A robot's corner lamps shine through a band that wraps round the body's corner. Design the lens for the hand in which, facing the long side from outside, the end face is at the right. Two per robot, 120 a year.

Datum: the sharp corner where the outer side and end faces would meet. The skin is 1.9 mm sheet, bent there to an outer radius of 28. Its opening is 32 high with round ends, and reaches 144 mm along the side and 72 mm along the end.

The lens should lie flush, spread the light of the LEDs and keep rain out. It has to go in from behind, after the skin is bent.

It also carries the lamp board, which is 1.6 thick and lies parallel to the side with its outer face 12.9 mm inside the skin's outer face. The board's two holes are 32 and 132 mm from the datum, at mid-height. The load is the board's own weight.

A mould isn't worth it for 120 a year, so the lens is printed solid in opal PETG, which scatters the light by itself. It stands on its edge in the printer, so the bend round the corner lies in the layers. Support is needed under the front step, which overhangs the flange by 2 mm, under the round ends, and under the two bosses, which stand out 8.9 mm. Its traces are trimmed off the front step, so that the play in the opening remains.

It has two steps. The front one, 2 mm thick, fills the opening flush with the skin, with 0.3 mm of play above and below. Behind it a 2 mm flange reaches 5 mm past the opening all round and gives the adhesive a face that seals.

A piece that wraps a corner can only enter diagonally, so each end of the front step is 2.2 mm short of the opening. Without that, the ends would catch on the skin.

Two bosses, 7.5 across, stand behind the long leg at 32 and 132 mm and set the board's distance. Their 2.3 mm holes are blind, so the tapping screws don't open a way for water.

The model, in build123d:

```python
"""Mirrored lamp lens, in its place on the robot: the origin is on the ground under the robot's middle, and z points up.

It is drawn at +x and mirrored at the end. The datum corner then lies at x = -622, y = 358, and the opening's mid-height at z = 475.
"""

from build123d import *

SKIN = 1.9
END_X = 622
SIDE_Y = 358
SIDE_IN = SIDE_Y - SKIN
CORNER_R = 28
LAMP_Z, LAMP_H, LAMP_X, LAMP_Y, LAMP_BOSS_X, LAMP_BOSS_H = 475, 32, 478, 286, (490, 590), 10
SIDE_VIEW = Plane(origin=(0, 0, 0), x_dir=(1, 0, 0), z_dir=(0, -1, 0))  # x across, z up
END_VIEW = Plane.YZ  # y across, z up


def section(plane, points, thickness, radius=None):
    """The cut through a folded sheet: the points lie on one face, and the metal lies to their left."""
    radius, corners = radius or thickness, [Vector(p) for p in points]
    ways = [(b - a).normalized() for a, b in zip(corners, corners[1:])]
    lefts = [Vector(-w.Y, w.X) for w in ways]
    mitres = [lefts[0], *((a + b) / (1 + a.dot(b)) for a, b in zip(lefts, lefts[1:])), lefts[-1]]
    others = [p + m * thickness for p, m in zip(corners, mitres)]
    turns_left = [a.cross(b).Z > 0 for a, b in zip(ways, ways[1:])]
    with BuildSketch(plane) as cut:
        with BuildLine():
            FilletPolyline(*corners, radius=[radius + thickness * left for left in turns_left])
            FilletPolyline(*others, radius=[radius + thickness * (not left) for left in turns_left])
            Line(corners[0], others[0])
            Line(corners[-1], others[-1])
        make_face()
    return cut.sketch


def lamp_window(grow, short=0):
    """The band that runs round the corner, with round ends."""
    with BuildPart() as band:
        with BuildSketch(SIDE_VIEW.offset(-(SIDE_Y - CORNER_R))):
            with Locations((LAMP_X + 100 + short, LAMP_Z)):
                SlotOverall(200 + 2 * grow, LAMP_H + 2 * grow)
        extrude(amount=-40)
        with BuildSketch(END_VIEW.offset(END_X - CORNER_R)):
            with Locations((LAMP_Y + 50 + short, LAMP_Z)):
                SlotOverall(100 + 2 * grow, LAMP_H + 2 * grow)
        extrude(amount=40)
    return band.part


mirrored = True

def layer(outer, thickness):
    line = [(END_X + outer, LAMP_Y - 10), (END_X + outer, SIDE_Y + outer), (LAMP_X - 10, SIDE_Y + outer)]
    return extrude(section(Plane.XY.offset(LAMP_Z), line, thickness, CORNER_R + outer - thickness), LAMP_H, both=True)

glass, flange = layer(0, SKIN + 0.1) & lamp_window(-0.3, SKIN), layer(-SKIN - 0.1, 2) & lamp_window(5)
with BuildPart() as lens:
    add(glass)
    add(flange)
    with BuildSketch(SIDE_VIEW.offset(-SIDE_IN + 1)):  # bosses for the lamp board
        with Locations(*[(x, LAMP_Z) for x in LAMP_BOSS_X]):
            Circle(3.75)
    extrude(amount=LAMP_BOSS_H)
    with BuildSketch(SIDE_VIEW.offset(-SIDE_IN + 2)):
        with Locations(*[(x, LAMP_Z) for x in LAMP_BOSS_X]):
            Circle(1.15)
    extrude(amount=LAMP_BOSS_H, mode=Mode.SUBTRACT)
    if mirrored:
        mirror(about=Plane.YZ, mode=Mode.REPLACE)

result = lens.part
```
